In a robot joint, this plate closes the gear room, carries two motors and holds the upper bearings of two gear shafts; 200 a year are needed. With the joint's axis as datum, the shafts stand 35 mm either side and 58.3 mm along, each with a 26 mm ball bearing that rises 7.5 mm above the plate's gear side and already sits on its shaft, and the motors 41 mm either side and 96.2 mm along, each with a 40 mm pilot, a flat face 65 mm square and four M4 on 76 mm; a 40 mm cable guide turns in a 47 mm shaft seal on the axis, and 4 mm dowels stand 69 mm either side and 29 mm along, and rise 5.6 mm into the plate. The housing is 147 mm wide inside at its narrowest, with screw bosses reaching in to 68 mm from the axis at both sides and the end; a shaft bearing pushes with up to 1.1 kN, motor-to-shaft centres may err by 0.14 mm, grease lies below, a 0.5 mm gasket seals the plate's rim, and a cable tie, a cable hood (screws 56 mm either side and 43 mm along) and an earth lead are screwed on top with M4.

Centre distance rules this piece, so seal bore, motor pilots, bearing seats and dowel holes are all milled in one set-up. That keeps them within the 0.14 mm which the gears allow.

I use 6061 plate, 9 mm thick. The bearings arrive on their shafts, so their seats are blind and 0.01 mm over size, and the plate slides down over them. They are 7.7 mm deep for 7.5 mm of bearing, which leaves 0.2 mm of end room. An 18 mm relief keeps the turning inner ring off the floor. At 1.1 kN a seat bears 1,100 / (26 × 7.5) = 5.6 MPa.

An O-ring groove surrounds each motor pilot, to keep grease from creeping out under the motor. The motors' M4 threads lie outside that ring and run through into the gear room, as do the hood's, so their screws go in with locking compound, which seals them. Two M6 holes let grease in and out. The outline is 146 mm wide, with three round bites where the housing's screw bosses stand. Six M4 screws hold it down.

The 4 mm dowels stand 138 mm apart. With two round holes of 4.02 mm, 0.02 mm of error in that distance would already jam the plate, and two parts milled apart can differ by more. So only one hole is round; the other is a slot 4.02 mm wide and 4.5 mm long that points at it, and takes up 0.25 mm either way. A sharp edge on the seal bore would shave the seal's rubber as it is pressed in, so the bore has a lead-in 1 mm long at 17° on the motor side, which opens it to 47.6 mm.

The model, in FreeCAD:

```python
"""Arm gear plate. The joint's axis is z, and y runs along; the gear side lies at z = 34 and the motors' side at z = 43."""

import math
import FreeCAD as App
import Part
from FreeCAD import Vector

PIN_FIT = 0.02
CLEAR = {4: 4.5}
FLOAT_FIT = 0.01
FLOATING = {"6000": 26 + FLOAT_FIT}
GROOVE_WIDTH = 2
GROOVE_DEPTH = 1.15
MOTOR_PINION, WHEEL = (0.8, 12), (0.8, 84)  # module, teeth
PINION, OUTPUT_GEAR = (1, 12), (1, 124)
LEDGE_Z = 34
PLATE_Z = 43
GUIDE_SEAL = (40, 47, 4)
SEAL_LEAD = (0.3, 1)  # how far the seal's bore widens, on the radius, and over what length: 17 degrees
SHAFT_X = 35
MOTOR_LEAN = 9
PLATE_HALF = 73
PLATE_END = 147
PLATE_SEAT = 7.7
PLATE_RELIEF = 8
RELIEF_D = 18
DOWEL_HOLE = 4 + PIN_FIT
DOWEL_DEPTH = 6
DOWEL_SLOT = 4.5  # takes up the error in the distance of the two dowels
TIE_Y = 138
ARM_EARTH = (25, 140)
GREASE_PLUGS = [(-40, 30), (30, -40)]
MOTOR_PILOT = 40
MOTOR_PCD = 76
ARM_R = (86, 78)
HOOD_SCREW = (56, 43)
FLANGE_RING = 44


def polar(r, angle):
    return r * math.cos(math.radians(angle)), r * math.sin(math.radians(angle))


def circle_of(pcd, count, start=0):
    return [polar(pcd / 2, start + 360 * k / count) for k in range(count)]


def both_sides(*spots):
    return [(side * x, y) for x, y in spots for side in (1, -1)]


def prism(edges, z0, z1):
    """Extrudes a closed run of edges, drawn at z0, up to z1."""
    wire = Part.Wire([edge.toShape() for edge in edges])
    return Part.Face(wire).extrude(Vector(0, 0, z1 - z0))


def rounds(d, z0, z1, spots=((0, 0),)):
    return [Part.makeCylinder(d / 2, z1 - z0, Vector(x, y, z0)) for x, y in spots]


def centres(a, b):
    return a[0] * (a[1] + b[1]) / 2


def face_groove(ring, spot):
    """For an O-ring of that bore."""
    z = PLATE_Z - GROOVE_DEPTH
    outer = rounds(ring + 2 * GROOVE_WIDTH, z, PLATE_Z, [spot])[0]
    inner = rounds(ring, z, PLATE_Z, [spot])[0]
    return outer.cut(inner)


SHAFT_Y = math.sqrt(centres(PINION, OUTPUT_GEAR) ** 2 - SHAFT_X ** 2)
SHAFTS = both_sides((SHAFT_X, SHAFT_Y))
PLATE_SCREWS, PLATE_DOWELS = both_sides((68.5, 20), (50, 140), (48.5, -48.5)), both_sides((69, 29))


def motor_spots(lean):
    """Each motor's spot; lean is its direction from the pinion shaft, counted outward from +y."""
    dx, dy = polar(centres(MOTOR_PINION, WHEEL), 90 - lean)
    return both_sides((SHAFT_X + dx, SHAFT_Y + dy))


def plate_holes(lean, screws, dowels, mounts):
    bolts = [(x + u, y + v) for x, y in motor_spots(lean) for u, v in circle_of(MOTOR_PCD, 4, 45)]
    return [*rounds(CLEAR[4], LEDGE_Z, PLATE_Z, screws),
            *rounds(DOWEL_HOLE, LEDGE_Z, LEDGE_Z + DOWEL_DEPTH, dowels),
            *rounds(DOWEL_HOLE - 0.2, LEDGE_Z, LEDGE_Z + DOWEL_DEPTH + 1, dowels),  # drilled before reaming
            *rounds(4, LEDGE_Z, PLATE_Z, bolts + mounts)]


def plate_seats(lean):
    r, (rise, length) = GUIDE_SEAL[1] / 2, SEAL_LEAD  # the seal is pressed in from the motors' side
    return [*rounds(2 * r, LEDGE_Z, PLATE_Z - length),
            Part.makeCone(r, r + rise, length, Vector(0, 0, PLATE_Z - length)),
            *rounds(MOTOR_PILOT, LEDGE_Z, PLATE_Z, motor_spots(lean)),
            *rounds(FLOATING["6000"], LEDGE_Z, LEDGE_Z + PLATE_SEAT, SHAFTS),
            *rounds(RELIEF_D, LEDGE_Z, LEDGE_Z + PLATE_RELIEF, SHAFTS),
            *[face_groove(FLANGE_RING, spot) for spot in motor_spots(lean)]]


def arm_plate():
    w, end, r, z = PLATE_HALF, PLATE_END, 8, LEDGE_Z
    k = r - r * math.sqrt(0.5)
    plate = prism([
        Part.Arc(Vector(-w, 0, z), Vector(0, -w, z), Vector(w, 0, z)),
        Part.LineSegment(Vector(w, 0, z), Vector(w, end - r, z)),
        Part.Arc(Vector(w, end - r, z), Vector(w - k, end - k, z), Vector(w - r, end, z)),
        Part.LineSegment(Vector(w - r, end, z), Vector(r - w, end, z)),
        Part.Arc(Vector(r - w, end, z), Vector(k - w, end - k, z), Vector(-w, end - r, z)),
        Part.LineSegment(Vector(-w, end - r, z), Vector(-w, 0, z)),
    ], LEDGE_Z, PLATE_Z)
    boss = Part.makeCylinder(18.5, PLATE_Z - LEDGE_Z, Vector(ARM_R[1] + 8, 0, LEDGE_Z))
    # clears the housing's screw bosses
    return plate.cut([boss.rotated(Vector(0, 0, 0), Vector(0, 0, 1), angle) for angle in (180, 270, 360)])


def dowel_slot():
    """It points at the other dowel, which centres the plate."""
    (x, y), z = PLATE_DOWELS[1], LEDGE_Z
    r, half = DOWEL_HOLE / 2, DOWEL_SLOT / 2
    s = half - r
    return prism([
        Part.LineSegment(Vector(x - s, y - r, z), Vector(x + s, y - r, z)),
        Part.Arc(Vector(x + s, y - r, z), Vector(x + half, y, z), Vector(x + s, y + r, z)),
        Part.LineSegment(Vector(x + s, y + r, z), Vector(x - s, y + r, z)),
        Part.Arc(Vector(x - s, y + r, z), Vector(x - half, y, z), Vector(x - s, y - r, z)),
    ], LEDGE_Z, LEDGE_Z + DOWEL_DEPTH)


part = arm_plate()
part = part.cut(plate_seats(MOTOR_LEAN))
part = part.cut(dowel_slot())
part = part.cut([*plate_holes(MOTOR_LEAN, PLATE_SCREWS, PLATE_DOWELS[:1], [(0, TIE_Y), ARM_EARTH, *both_sides(HOOD_SCREW)]),
                 *rounds(6, LEDGE_Z, PLATE_Z, GREASE_PLUGS)])  # grease inlet and outlet

result = part.removeSplitter()
Part.show(result)
```
